- Keeps a lift's platform centred sideways over its scissor arms.
- Sits loose on a steel shaft of 15.94 diameter.
- Datum: the flange face of the arm's bush, 24 across, at 0. The platform's side plate begins at 25.5.
- The arm turns about the shaft by some 50 degrees; the side plate doesn't.
- Sideways load: up to 250 N when the vehicle turns with 150 kg on the platform.
- Another arm comes within 35 of the shaft's axis.
- Indoors, dry, no lubrication.
- Two per vehicle: 400 a year.

This is a plain sleeve, turned from 6061 bar and parted off; aluminium cuts fast and needs no plating in a dry place.

Its length is 25.1 mm in a gap of 25.5. The 0.4 mm of play lets the arm turn without dragging, and is all that the platform can wander to either side.

The bore of 16.5 mm slips over the shaft with half a millimetre to spare, since the shaft doesn't need the sleeve's support. The outside is 22 mm, so the end lies wholly on the bush's 24 mm flange. The contact there carries 250 N at about 2 MPa, which is little for a face that turns slowly.

Edges are broken by 0.3 mm inside and out, so the shaft enters easily and no burr scores the flange. Both ends are alike, so it can't be fitted the wrong way round.

The model, in build123d:

```python
"""Arm spacer."""

from build123d import *

SLEEVE_EDGE = 0.3
ARM_T = 8
INNER_ARM_Y = 120.5
PIN_D = 16
BUSH_FLANGE_T = 1
SHAFT_D = 22
END_PLAY = 0.2
CHEEK_Y = 155
ARM_SPACER_Y = INNER_ARM_Y + ARM_T + BUSH_FLANGE_T + END_PLAY
ARM_SPACER = SHAFT_D, PIN_D + 0.5, CHEEK_Y - END_PLAY - ARM_SPACER_Y


def disc(d, z0, z1, mode=Mode.ADD):
    """A cylinder about the z axis."""
    with Locations((0, 0, (z0 + z1) / 2)):
        Cylinder(d / 2, abs(z1 - z0), mode=mode)


def sleeve(d, bore, length):
    with BuildPart() as ring:
        disc(d, 0, length)
        Hole(bore / 2)
        chamfer(ring.edges().filter_by(GeomType.CIRCLE), SLEEVE_EDGE)
    return ring.part


result = sleeve(*ARM_SPACER)
```
